The forearm of a robot arm turns on a gear behind it and holds a wrist that tilts ±120° at its front. From the tilt axis and the mid-plane: the gear's face is 210 mm back (54 mm pilot, twelve M3 on 40), the elbow begins at 220, and a stop slider 8.6 wide runs round the gear's axis at 34 mm radius, pushed by a lug on the gear's flange that reaches 39.9 mm from that axis and forward to 214.5; the wrist is 71 wide with a 74 mm hub and 70 mm tube; its drive housing needs a 60 mm bore and six M3 on 68, bedded 44 out on one side, its axle 32 mm and four M3 on 42, bedded 42 out on the other. A rubber pad, 86 high, 49 wide and 4 thick, faces the wrist at 67 and stops its tilt; its four M4 sit 25 above and below the gear's axis and 16 to each side. A 40 mm square motor, 68 long, lies crosswise at 149.9, faced 36 out on the drive side, covers meet the sides at 51, and cables with 11.5 mm plugs run inside. It carries 3 kg 210 mm beyond the axis and 43 N m of twist, indoors; 200 a year.

Both wrist bores must line up with each other and stand square to the gear's seat. One milled block of 6061 avoids bolted joints between them.

The gap is 72 mm wide, 0.5 mm clear of the wrist on each side, and 67 mm deep behind the axis. Its middle 50 mm goes on to 71 as a bed for the pad, whose screws hold in the 4 mm wall that is left. The cheeks are 15 mm deep at their rims and pocketed to webs of 8 mm and 6 mm, where the drive housing and the axle bed.

The middle is hollow from 75 to 189 mm, so the motor lies inside, with its belt drive under one cover and its plugs under the other. A 7 mm web carries it. A 47 mm hole in the throat lets a screwdriver reach the gear's screws, which pass through a 21 mm end wall.

The neck is 84 mm round and stops at 219, 1 mm short of the elbow. Its end has a 9 mm groove for the stop slider. A 6.5 mm fillet blends neck and body.

The model, in build123d:

```python
"""Forearm fork."""

import math
from build123d import *

def polar(r, angle, centre=(0, 0)):
    return centre[0] + r * math.cos(math.radians(angle)), centre[1] + r * math.sin(math.radians(angle))


def ring(d, count, start=0):
    return [polar(d / 2, start + 360 * k / count) for k in range(count)]


def both(*points):
    """The points and their images across X."""
    return [(x, side * y) for x, y in points for side in (1, -1)]


def swung(points, angle, centre=(0, 0)):
    return [polar(y, angle + 90, polar(x, angle, centre)) for x, y in points]


J2_X = 30
UPPER_ARM = 245
ELBOW_OFFSET = 55
FOREARM = 300
LEAN, WRIST_DOWN = 2, 87
J4_RANGE = 175
GAP = 1  # between links that turn on each other
SCREW = {2.5: (0.45, 2.9, 5, 4.5, 2), 3: (0.5, 3.4, 6, 5.5, 2.5), 4: (0.7, 4.5, 7.5, 7, 3), 5: (0.8, 5.5, 10, 8.5, 4), 6: (1, 6.6, 11, 10, 5), 8: (1.25, 9, 15, 13, 6)}
PIN = {"Long stop pin": (6, 24), "Short stop pin": (8, 22), "J4 stop pin": (4, 20), "Pivot pin": (6, 20), "Clocking pin": (4, 10)}  # hardened
(CLOCK_D, CLOCK_L), CLOCK_IN, CLOCK_HOLE = PIN["Clocking pin"], 5, 4.1  # pressed into one piece, and free in the next, which its pilot centres
ZERO_D, ZERO_DEPTH = 3, 2  # holes for the zeroing gauge's pins
J2_ZERO = 174
(STOP_D, STOP_L), STOP_OUT, STOP_W, STOP_DEPTH, STOP_PLAY = PIN["Short stop pin"], 9, 9, 8.5, 0.3
BUFFER_L = 8
BUFFER_W = 8.8
BUFFER_FACE = BUFFER_L - BUFFER_W / 2
UNIT = {
    17: dict(od=84, flange=7, pcd=74, m=3, body=64, depth=28.5, out=20, end=35.5, bore=19, shaft=24, out_d=54, out_pcd=40, out_n=12, out_m=3, in_d=32, in_pcd=25.5, teeth=45, ratio=80, rated=22, grams=(680, 200, 100)),
    20: dict(od=95, flange=8, pcd=84, m=3, body=74, depth=25.5, out=19, end=31.5, bore=21, shaft=26, out_d=62, out_pcd=46, out_n=8, out_m=4, in_d=34, in_pcd=27.5, teeth=48, ratio=100, rated=40, grams=(938, 276, 120)),
    25: dict(od=115, flange=9, pcd=102, m=4, body=90, depth=27.5, out=21, end=33.5, bore=29, shaft=35, out_d=76, out_pcd=57, out_n=12, out_m=4, in_d=42, in_pcd=35.5, teeth=60, ratio=100, rated=67, grams=(1428, 420, 200)),
}
PILOT = 3
FRAME = {40: dict(corner=54, pilot=30, pcd=46, m=4, plate=(50, 62), slots=both((-6, 26), (14, 26))), 60: dict(corner=80, pilot=50, pcd=70, m=5, plate=(62, 84), slots=both((-20, 37), (20, 37)))}
BLOCK = (8, 24, 7)
BLOCK_GAP = 3
BLOCK_SCREWS = both((0, 8))
PITCH = 3
BELT = {1: (48, 24, 65), 2: (60, 30, 125), 3: (48, 24, 130), 4: (45, 24, 65), 5: (36, 24, 130)}


def pitch_radius(teeth):
    return teeth * PITCH / (2 * math.pi)


def centres(axis):
    """The centre distance that the belt of this axis gives, and the slant of its runs."""
    r1, r2, span = pitch_radius(BELT[axis][0]), pitch_radius(BELT[axis][1]), 100
    for _ in range(20):
        slant = math.asin((r1 - r2) / span)
        span = (BELT[axis][2] * PITCH - r1 * (math.pi + 2 * slant) - r2 * (math.pi - 2 * slant)) / (2 * math.cos(slant))
    return span, slant


SPAN = {axis: centres(axis)[0] for axis in BELT}
RING_TOP = 157
BASE_CLIP = (36, -100, 16)  # radius, angle and height of the harness's first clip
TABLE_D = 156
ZERO_BLOCK_X = (-79, -73)
CHEEK_IN = 35
CROWN = (0, 0, 66)
CORE_FLOOR = -162
LINK_W, BARREL, BOSS = CHEEK_IN - GAP, (0, 0, 65.5), (57, 121, 57.5)
NECK = math.degrees(math.atan2(BOSS[1], BOSS[0]))
ARM_IN = 47
KNUCKLE = (0, UPPER_ARM, 56)
ELBOW_W = ARM_IN - GAP
ELBOW_FRONT = -80
ELBOW_R = 54
CAP_SPLIT = -29
J4_SEAT = -70
J4_OVERRUN = 3
LUG_HALF = 26
SLIDER_R = 34
SLIDER_HALF = 25
SLIDER_HORN_HALF = 8
SLIDER_TRAVEL = J4_RANGE + J4_OVERRUN - (180 - LUG_HALF - SLIDER_HORN_HALF)
SKIRT_D = 81  # the neck's bore, round the lug and its screws
FORK_IN, FORK_OUT, TIP, ROOT, THROAT, NECK_R, NECK_BLEND = 36, 51, (0, 0, 42), (162, 0, 44), 67, 42, 6.5
FORK_OUTLINE, NECK_END = [TIP, ROOT], FOREARM + ELBOW_FRONT - GAP
FORK_COVER_SCREWS = both((15, 37.5), (146, 39))
J4_FACE = FOREARM + J4_SEAT - UNIT[17]["out"]
J4_GROOVE_FLOOR = J4_FACE + PILOT - STOP_DEPTH
FORK_ROOM, THROAT_D, J5_LEDGE, J5_FLANGE, J5_FAR_FLOOR = (75, 189), 47, 36, 44, 42
PAD, PAD_T, PAD_SCREWS = (86, 49), 4, both((-25, 16), (25, 16))  # the throat's cap is a rubber pad, whose ends are J5's buffers
J5_BODY = 60
J5_PCD = 68
J5_STUB_PILOT = 32
J5_STUB_PCD = 42
HUB_R = 37
HUB_W = 35.5
NOSE_END = 156
CABLE_D, CLIP_T, CLIP_ARM, CLIP_BOSS = 5.5, 1.2, 11, 6
OVER_CLIP = CLIP_T + CABLE_D / 2


def far_clip(r, angle, z, centre=(0, 0)):
    """A clip that faces the cable side and points at an axis."""
    return Pos(*polar(r, angle, centre), z) * Rot(0, 0, angle) * Rot(180, 0, 0)


CLIP = {
    "Base plate": far_clip(*BASE_CLIP),
    "Shoulder core": Location(Plane((J2_X, CORE_FLOOR, -26), x_dir=(0, 0, 1), z_dir=(0, 1, 0))),
    "Shoulder cable cheek": far_clip(60, -53, -62),
    "Upper arm link": far_clip(52, NECK, -11),
    "Upper arm cable cheek": far_clip(75, -69, -70, KNUCKLE),
    "Elbow cap": Rot(0, 0, -20) * Pos(38, 0, CAP_SPLIT),
    "Elbow housing": far_clip(-38, 180, OVER_CLIP, (0, ELBOW_OFFSET)),
    "Forearm neck": far_clip(10, -90, -J5_FAR_FLOOR, (182.5, 0)),
    "Forearm fork": far_clip(102, 13, -J5_FAR_FLOOR),
}
SLEEVE = {1: (19, 9, 72), 4: (18, 9, 85), 5: (18, 17, 20)}
COLLAR_D = 33
COLLAR_SCREWS = ring(26, 2, 90)
J4_GROOVE_END = SLIDER_HALF + SLIDER_TRAVEL + math.degrees(BUFFER_FACE / SLIDER_R)


def outline(circles, inset=0):
    """The face within a chain of circles; the inset is less than its smallest outer radius."""
    circles = [(x, y, r - inset) for x, y, r in circles]
    links = list(zip(circles, circles[1:] + circles[:1]))
    normals = [math.degrees(math.atan2(b[1] - a[1], b[0] - a[0]) - math.acos(max(-1, min(1, round((a[2] - b[2]) / math.dist(a[:2], b[:2]), 10))))) for a, b in links]
    with BuildSketch() as sketch:
        with BuildLine():
            for k, (a, b) in enumerate(links):
                start, sweep = normals[k - 1], (normals[k] - normals[k - 1]) % 360 - 360 * (a[2] < 0)
                if a[2]:
                    ThreePointArc(*[polar(a[2], start + sweep * part, a) for part in (0, 0.5, 1)])
                if math.dist(p := polar(a[2], normals[k], a), q := polar(b[2], normals[k], b)) > 1e-4:
                    Line(p, q)
        make_face()
    return sketch.sketch


def discs(points, d):
    with BuildSketch() as sketch:
        with Locations(*[p[:2] for p in points]):
            Circle(d / 2)
    return sketch.sketch


def field(x0, x1, y0, y1, r=0, angle=0, centre=(0, 0)):
    """A rectangle with round corners, swung about a centre."""
    with BuildSketch() as sketch:
        with Locations(Pos(*centre[:2]) * Rot(0, 0, angle) * Pos((x0 + x1) / 2, (y0 + y1) / 2)):
            RectangleRounded(x1 - x0, y1 - y0, r) if r else Rectangle(x1 - x0, y1 - y0)
    return sketch.sketch


def figure(points):
    with BuildSketch() as sketch:
        Polygon(*points, align=None)
    return sketch.sketch


def arc_slot(r, start, end, width, centre=(0, 0)):
    with BuildSketch() as sketch:
        with BuildLine():
            for radius in (r - width / 2, r + width / 2):
                CenterArc(centre[:2], radius, start, end - start)
            for angle, way in ((start, -90), (end, 90)):
                ThreePointArc(polar(r - width / 2, angle, centre), polar(width / 2, angle + way, polar(r, angle, centre)), polar(r + width / 2, angle, centre))
        make_face()
    return sketch.sketch


def room(core, bosses, boss_r, corner, count=1):
    """Pockets as a cutter of radius corner leaves them: its centre keeps within core, and clear of the bosses."""
    with BuildSketch() as sketch:
        add((core - discs(bosses, 2 * (boss_r + corner))).faces().sort_by(SortBy.AREA)[-count:])
        offset(amount=corner, kind=Kind.ARC)
    return sketch.sketch


def slab(sketch, z0, z1, mode=Mode.ADD, on=Plane.XY):
    extrude(on.offset(z0) * sketch, amount=z1 - z0, dir=on.z_dir, mode=mode)


def pocket(sketch, z0, z1, on=Plane.XY):
    slab(sketch, z0, z1, Mode.SUBTRACT, on)


def drill(points, z0, z1, d, on=Plane.XY):
    pocket(discs(points, d), z0, z1, on)


def clear(points, z0, z1, m, seat=None, on=Plane.XY):
    """Clearance holes, counterbored from z0 to the seat."""
    drill(points, z0, z1, SCREW[m][1], on)
    if seat is not None:
        drill(points, z0, seat, SCREW[m][2], on)


def tap(points, z0, z1, m, run_out=3, on=Plane.XY):
    """Threads from z0 to z1; the tap drill goes on for run_out pitches."""
    drill(points, z0, z1, m, on)
    if run_out:
        drill(points, z1, z1 + math.copysign(run_out * SCREW[m][0], z1 - z0), round(m - SCREW[m][0] + 0.001, 1 + (m < 3)), on)


def spin(points, mode=Mode.ADD, place=Location()):
    revolve(place * (Plane.XZ * figure(points)), Axis.Z.located(place), mode=mode)


def bore(d, mouth, floor, at=(0, 0), lead=0.5, on=Plane.XY):
    """A round seat with a lead-in at its mouth."""
    way = math.copysign(lead, floor - mouth)
    spin([(0, mouth), (d / 2 + lead, mouth), (d / 2, mouth + way), (d / 2, floor), (0, floor)], Mode.SUBTRACT, on.location * Pos(*at[:2]))


def bevelled(sketch, half, bevel):
    """A block of this outline, half thick to each side, with both rims chamfered."""
    with BuildPart() as block:
        slab(sketch, -half, half)
        levels = block.edges().group_by(Axis.Z)
        chamfer(levels[0] + levels[-1], bevel)
    return block.part


def zero_hole(place):
    with Locations(place):
        Cylinder(ZERO_D / 2, 2 * ZERO_DEPTH, mode=Mode.SUBTRACT)


def facing(r, angle, z):
    """The place on a barrel's skin, looking outward."""
    return Rot(0, 0, angle) * Pos(r, 0, z) * Rot(0, 90, 0)


ZERO = {
    "Zero block": [facing(-ZERO_BLOCK_X[0], 180, RING_TOP + 7)],
    "Turntable": [facing(TABLE_D / 2, 180, 187)],
    "Shoulder drive cheek": [facing(CROWN[2], J2_ZERO, CHEEK_IN + 7)],
    "Upper arm link": [facing(BARREL[2], J2_ZERO + LEAN, LINK_W - 7)],
    "Upper arm cable cheek": [Pos(0, UPPER_ARM) * facing(KNUCKLE[2], 200 + LEAN, -ARM_IN - 6)],
    "Elbow cap": [facing(ELBOW_R, 200, 8 - ELBOW_W)],
    "Upper arm drive cheek": [Pos(0, UPPER_ARM) * facing(KNUCKLE[2], 137 + LEAN, ARM_IN + 6)],
    "Elbow housing": [*[Pos(*polar(r, 137), ELBOW_W) for r in (60.5, 66)], Pos(ELBOW_FRONT + 8, ELBOW_OFFSET, ELBOW_W)],
    "Forearm fork": [Pos(NECK_END - 8.5, 0, NECK_R), facing(TIP[2], 90, -FORK_IN - 3)],
    "Wrist body": [facing(HUB_R, 180 - WRIST_DOWN, 4 - HUB_W)],
    "J6 retainer": [Pos(24.5, 0, NOSE_END)],  # its mate is the tool flange's pin hole
}


def output_seat(size, d, start, face, at=(0, 0), on=Plane.XY):
    """Room for a unit's body, pilot for its output, and relief for the end of its shaft."""
    u, way = UNIT[size], math.copysign(1, face - start)
    drill([at], start, face - way * PILOT, d, on)
    bore(u["out_d"], face - way * PILOT, face, at, 0.3, on)
    drill([at], face, face + 2 * way, u["shaft"] + 2, on)


def clip_seat(piece):
    """The middle of the face that a clip's screw goes into."""
    return tuple((CLIP[piece] * Pos(0, -CLIP_ARM)).position)


def clip_thread(piece, through=0):
    tap([(0, -CLIP_ARM)], 0, -(through or 6.5), 4, 3 * (not through), Plane(CLIP[piece]))


def clip_boss(piece, corner):
    """What a cutter's centre keeps out of, round a clip's boss."""
    return discs([clip_seat(piece)], 2 * (CLIP_BOSS + corner))


def block_x(axis):
    return SPAN[axis] - FRAME[60 if axis == 2 else 40]["plate"][0] / 2 - BLOCK_GAP - BLOCK[0] / 2


def motor_window(axis, angle=0, centre=(0, 0), corner=6.5):
    half = 32 if axis == 2 else 22
    return field(SPAN[axis] - half - 2, SPAN[axis] + half + 2, -half, half, corner, angle, centre)


def plate_screws(axis):
    return [(SPAN[axis] + x, y) for x, y in FRAME[60 if axis == 2 else 40]["slots"]]


def block_screws(axis):
    return [(block_x(axis) + x, y) for x, y in BLOCK_SCREWS]


J4_COLLAR_SCREWS = swung(COLLAR_SCREWS, 90)

u = UNIT[17]
with BuildPart() as fork:
    add(bevelled(outline(FORK_OUTLINE), FORK_OUT, 0.8))
    slab(discs([(0, 0)], 2 * NECK_R), ROOT[0], NECK_END, on=Plane.YZ)
    fillet(fork.edges().filter_by(lambda e: e.geom_type not in (GeomType.LINE, GeomType.CIRCLE)), NECK_BLEND)
    pocket(field(-60, THROAT, -FORK_IN, FORK_IN, 12), -50, 50, Plane.XZ)
    for side, floor in ((1, J5_FLANGE), (-1, J5_FAR_FLOOR)):
        pocket(room(outline(FORK_OUTLINE, 7.5), FORK_COVER_SCREWS, 3, 4.5), side * FORK_OUT, side * floor)
        tap(FORK_COVER_SCREWS, side * FORK_OUT, side * (FORK_OUT - 9), 3)
    hollow = outline(FORK_OUTLINE, 12.5) & field(FORK_ROOM[0] + 8.5, FORK_ROOM[1] - 8.5, -50, 50)
    pocket(room(hollow, FORK_COVER_SCREWS, 3.5, 8.5), FORK_OUT, J5_LEDGE)
    pocket(room(hollow - clip_boss("Forearm fork", 8.5), FORK_COVER_SCREWS, 3.5, 8.5), -FORK_OUT, J5_LEDGE - 7)
    pocket(motor_window(5), 0, J5_LEDGE)
    tap(plate_screws(5), J5_LEDGE, J5_LEDGE - 7, 4, 0)
    tap(block_screws(5), J5_LEDGE, J5_LEDGE - 7, 3, 0)
    bore(J5_BODY, J5_FLANGE, FORK_IN)
    tap(ring(J5_PCD, 6), J5_FLANGE, FORK_IN, 3, 0)
    bore(J5_STUB_PILOT, -J5_FAR_FLOOR, -FORK_IN)
    tap(ring(J5_STUB_PCD, 4, 45), -J5_FAR_FLOOR, -FORK_IN, 3, 0)
    clip_thread("Forearm neck")
    clip_thread("Forearm fork")
    pocket(field(-50, 50, -PAD[1] / 2 - 0.5, PAD[1] / 2 + 0.5), THROAT - 1, THROAT + PAD_T, Plane.YZ)  # the pad's bed
    tap(PAD_SCREWS, THROAT + PAD_T, FORK_ROOM[0], 4, 0, Plane.YZ)
    drill([(0, 0)], THROAT, FORK_ROOM[0] + 1, THROAT_D, Plane.YZ)  # lets the driver through to J4
    output_seat(17, SKIRT_D, NECK_END, J4_FACE, on=Plane.YZ)
    pocket(arc_slot(SLIDER_R, 180 - J4_GROOVE_END, 180 + J4_GROOVE_END, STOP_W), J4_FACE + PILOT, J4_GROOVE_FLOOR, Plane.YZ)
    drill([(0, 0)], J4_FACE, FORK_ROOM[1], SLEEVE[4][0], Plane.YZ)
    drill([(0, 0)], J4_FACE, FORK_ROOM[1] + SLEEVE[4][1], COLLAR_D - 1, Plane.YZ)
    tap(J4_COLLAR_SCREWS, FORK_ROOM[1], FORK_ROOM[1] + SLEEVE[4][1], 3, 0, Plane.YZ)
    clear(ring(u["out_pcd"], u["out_n"], 15), J4_FACE, FORK_ROOM[1], 3, on=Plane.YZ)
    drill([polar(u["out_pcd"] / 2, 150)], J4_FACE, FORK_ROOM[1], CLOCK_HOLE, Plane.YZ)
    zero_hole(ZERO["Forearm fork"])

result = fork.part
```
